A closed fault interrupter is held by a lever, and this latch props the lever's tail. A solenoid must knock it away to open the contacts. All places count from the latch's pivot, a 10 pin between two plates 17 apart.

- The tail's face stands 82 in front and its lower edge 2 below. It pushes straight back with 1.2 kN.
- The solenoid pushes up 55 behind the pivot, from 9 below it: 100 N, stroke 10.
- A 6 rest pin lies 20 behind and 11 below.
- A return spring, 7.5 across, sits 32 above. It starts 14 in front and pushes back with 21 N when 26 long.
- The latch must never creep off under load, and must fall back by itself.
- Sealed in dry gas; greased once, at assembly.
- 240 a year.

Friction settles this one. A plain steel nose would slide under 1.2 kN; at a coefficient of 0.12 that drags 144 N, 82 from the pivot, and asks 215 N of a 100 N solenoid. So the front is a fork that holds a 16 mm needle roller, and the tail's load rolls off.

What remains is pivot friction, spring and load offset: (720 + 670 + 600) N mm / 55 = 36 N.

The roller's centre is 74 in front and 0.5 above the pivot, so the load presses the latch gently inward, onto its rest pin, and cannot creep it out. It laps the tail by 2.5. The solenoid's last 9 mm turn the latch about 9°, and 8° frees it.

I mill it from 42CrMo4, 16 thick, 0.5 clear of each plate. The fork's gap is 8.2, and a 7 mm pin presses into both sides. A horn above the pivot has a 4 deep pocket for the return spring.

CAD program (CadQuery, mm):

```python
"""Trip latch. The roller in its fork props the trip lever's tail; the solenoid lifts its own tail and so rolls it off. The pivot is packed with PFPE grease.

The origin is not the pivot: that lies along x, at y = -94 and z = 265. y points up, z to the rear.
"""

import cadquery as cq

DOWEL_GRIP = 0.02
LOBE_BASE = 149
LOBE_RISE = 14
ROLLER_D = 30
ROLLER_Z = LOBE_BASE + LOBE_RISE + ROLLER_D / 2
TRIP_T = 16
TRIP_TAIL_Y = -96
CATCH_PIVOT, CATCH_NOSE, CATCH_TAIL, CATCH_TOP, CATCH_FOOT = (265, -94), ROLLER_Z + 5, 342, -89, -102  # z, y
CATCH_ROLLER, CATCH_BITE, CATCH_FORK = (16, 7, 7.8), 2.5, (8.2, 10)  # needle roller: outside, bore, width; its lap on the lever's tail; the fork's gap, and its depth behind the pin
CATCH_AXLE = (CATCH_NOSE + CATCH_ROLLER[0] / 2, TRIP_TAIL_Y + CATCH_BITE)  # 0.5 above the pivot, so that the load just holds it in
CATCH_HORN = (273, -62)  # where its spring bears
SPRING_SEAT = 4  # depth of the pockets that locate the small springs
CARRIAGE_Z = 243
LATCH_SPRING_OUTER = 7.5

SIDE_VIEW = cq.Plane(origin=(0, 0, 0), xDir=(0, 0, 1), normal=(-1, 0, 0))  # sketches in z and y

(axle_z, axle_y), (horn_z, horn_y), (gap, depth), eye = CATCH_AXLE, CATCH_HORN, CATCH_FORK, CATCH_ROLLER[0] / 2 - 1

latch = (
    cq.Workplane(SIDE_VIEW)
    .polyline([
        (axle_z, axle_y - eye), (CARRIAGE_Z, CATCH_FOOT), (CATCH_TAIL, CATCH_FOOT), (CATCH_TAIL, CATCH_FOOT + 8), (horn_z + 10, CATCH_TOP), (horn_z + 10, horn_y + 7),
        (horn_z, horn_y + 7), (horn_z, CATCH_TOP), (CARRIAGE_Z - 20, CATCH_TOP), (axle_z, axle_y + eye),
    ])
    .close()
    .extrude(TRIP_T / 2, both=True)
    .moveTo(*CATCH_AXLE).circle(eye).extrude(TRIP_T / 2, both=True)
    .moveTo(*CATCH_PIVOT).circle(22 / 2).extrude(TRIP_T / 2, both=True)
    .moveTo(*CATCH_PIVOT).circle(10.1 / 2).extrude(TRIP_T / 2, both=True, combine="cut")
    .moveTo(*CATCH_AXLE).circle((CATCH_ROLLER[1] - DOWEL_GRIP) / 2).extrude(TRIP_T / 2, both=True, combine="cut")
)

fork = (
    cq.Workplane("XY", origin=(0, CATCH_FOOT, CATCH_NOSE))
    .box(gap, horn_y - CATCH_FOOT, axle_z + depth - CATCH_NOSE, centered=(True, False, False))
)
spring_pocket = (
    cq.Workplane("XY", origin=(0, horn_y, horn_z))
    .circle((LATCH_SPRING_OUTER + 0.5) / 2)
    .extrude(SPRING_SEAT)
)

result = latch.cut(fork).cut(spring_pocket)
```
